A battery pack slides forward into a drone and must lock by itself. A thumb frees it.

Datum: the floor of the latch's pocket, at the pocket's middle.
- The pocket is 28.4 mm wide and 6.9 mm front to back, and widens slightly upward to its top at 17.3 mm. Its rear wall has a slot 13.2 mm wide for the thumb's way in.
- The pack's underside passes at 18 mm. Its rear face stops 3.5 mm ahead of the middle.
- Two 2.1 mm pins cross the pocket front to back, 10.5 mm either side of the middle and 8.5 mm up. They may serve as stops.
- Two coil springs, 4 mm across, stand on the floor 4 mm either side. At 12 mm long they push with 2.4 N each, at 7.5 mm with 4.8 N.
- The 885 g pack can push back with 87 N in a bad landing.
- Grit and rain get in. 4,000 a year.

The part slides on plastic and pins, in grit and without oil, so it is acetal, injection moulded.

It is a slider 28 x 6.5 x 16.5 mm. At rest it stands 5 mm off the floor, and its top is 3.5 mm above the pack's underside, close behind the pack. Pressed down 4.5 mm, it clears the pack by 1 mm. Slots 6.7 mm high round the pins set both ends of that travel.

The rear of the top falls away by 3.8 mm as a ramp, which starts below the pack's underside, so an arriving pack pushes the latch down by itself. The front face stays upright and can't be cammed down.

A tab 12 mm wide and 3 mm thick reaches almost 10 mm out behind for the thumb. At the end of travel the springs push back with 9.6 N. The thumb presses some 9 mm behind them, which wedges the slider in its pocket over 12.7 mm of height. With a friction of 0.2 it therefore needs 9.6 / (1 - 2 x 0.2 x 9 / 12.7) = 13 N, and in grit, at 0.3, about 17 N. Blind holes 7 mm deep keep the springs upright.

A pocket 24 mm wide cores out the thick middle against sink marks. The 74 mm² left there see 87 / 74 = 1.2 MPa in shear.

The part in CadQuery (millimetres):

```python
"""Battery latch. z = 0 is its underside, at rest 5 mm above the pocket's floor; +y points to the pack.
LATCH_Z, LATCH_FLOOR and the second figure of LATCH_PIN are heights above the ground under the drone."""

from math import radians, tan
import cadquery as cq

LATCH_SIZE = (28, 6.5, 16.5)
LATCH_TAB = (12, 13, 3)
LATCH_Z = 200
LATCH_TRAVEL = 4.5
LATCH_FLOOR = 195
LATCH_PIN = (10.5, 203.5)
LATCH_SPRING_X = 4
LATCH_SPRING = (4, 0.4, 12)
RIB_DRAFT = 0.6
ROOT_R = 0.6


def lean(height, draft=RIB_DRAFT):
    return height * tan(radians(draft))


def outline(width, height, radius=0):
    sketch = cq.Sketch().rect(width, height)
    if radius:
        sketch = sketch.vertices().fillet(radius).reset()
    return sketch


def leaning(width, height, deep, x=0, z=0, radius=0):
    """A body centred on (x, z) that narrows from the latch's back face towards -y."""
    less = 2 * lean(deep)
    return (
        cq.Workplane("XZ", origin=(x, LATCH_SIZE[1] / 2, z))
        .placeSketch(
            outline(width, height, radius),
            outline(width - less, height - less, radius).moved(cq.Location(cq.Vector(0, 0, deep))),
        )
        .loft(ruled=True)
    )


def latch_spring_seats():
    d, h = LATCH_SPRING[0] + 0.6, LATCH_FLOOR + LATCH_SPRING[2] - LATCH_Z
    seat = cq.Solid.makeCone(d / 2, d / 2 - lean(h), h)
    return [seat.moved(cq.Location(cq.Vector(x, 0, 0))) for x in (LATCH_SPRING_X, -LATCH_SPRING_X)]


def latch_cores():
    """The slots for the pins, and the pocket that cores the slider out."""
    depth = LATCH_SIZE[1]
    x, z = LATCH_PIN[0], LATCH_PIN[1] - LATCH_Z + LATCH_TRAVEL / 2
    return [
        leaning(3, LATCH_TRAVEL + 2.2, depth, x, z, 0.4),
        leaning(3, LATCH_TRAVEL + 2.2, depth, -x, z, 0.4),
        leaning(24, 2.4, depth - 2, 0, 11.4, 0.4),
    ]


width, depth, height = LATCH_SIZE
slope = (
    cq.Workplane("YZ")
    .polyline([(depth / 2 - 1, height), (-depth / 2, height), (-depth / 2, height - 3.8)])
    .close()
    .extrude(width, both=True)
)
part = leaning(width, height, depth, z=height / 2).cut(slope)
part = part.edges("|Z and <Y").fillet(ROOT_R)

# thumb tab, under the packs' way
part = part.union(leaning(LATCH_TAB[0], LATCH_TAB[2], depth / 2 + LATCH_TAB[1], z=LATCH_TAB[2] / 2))
part = part.faces("<Y").edges().fillet(0.8)

for core in latch_cores():
    part = part.cut(core)
for seat in latch_spring_seats():
    part = part.cut(cq.Workplane(obj=seat))

result = part
```
